Six cable entries on the robot need a flat seal, and I want one part number for all of them.

- Two are at the ends of a conduit. Its 30 mm spigot passes a 30.6 mm hole in a wall, and a 38 mm collar stops 2 mm short of that wall.
- Three are under roof and wall devices. Each has a round recess, 39 mm across and 2 deep, closed by a flat face, with a cable hole of at most 22 mm in the middle.
- One is behind a camera, in a groove 29 mm inside, 39 outside and 2 deep.

The parts around it fix the 2 mm gap at every joint. Surfaces are painted sheet and rough printed plastic. The target is IP54, outdoors, and joints will be opened when devices are changed. We build 40 robots a year, and at six rings each that makes 240 a year.

One ring fits all six if it is 30 mm inside and 38 outside. It then slips over the conduit's spigot and matches its collar. It also drops into the 39 mm recesses and the camera's groove with 0.5 mm to spare on each side.

The 4 mm width leaves 3.7 mm of land beyond the conduit's hole. Rough printed faces need a seal that fills their grain at low force, so I use closed-cell foam, which doesn't soak up water. At 3 mm thick it is squeezed by a third in the 2 mm gap. The parts themselves set that squeeze, so a fitter can't crush the ring.

It is laser-cut from sheet. No cutting die is needed, and a damaged ring costs next to nothing to replace when a device is changed.

CAD program (CadQuery, mm):

```python
"""Ring gasket. Seals a cable's way at both ends of the conduit, and under beacon, aerial, camera mount and driving camera."""

import cadquery as cq

GASKET_T = 3
RING_GASKET = (30, 38)


def make_ring(inside, outside, length):
    return cq.Workplane("XY").circle(outside / 2).circle(inside / 2).extrude(length)


result = make_ring(*RING_GASKET, GASKET_T)
```
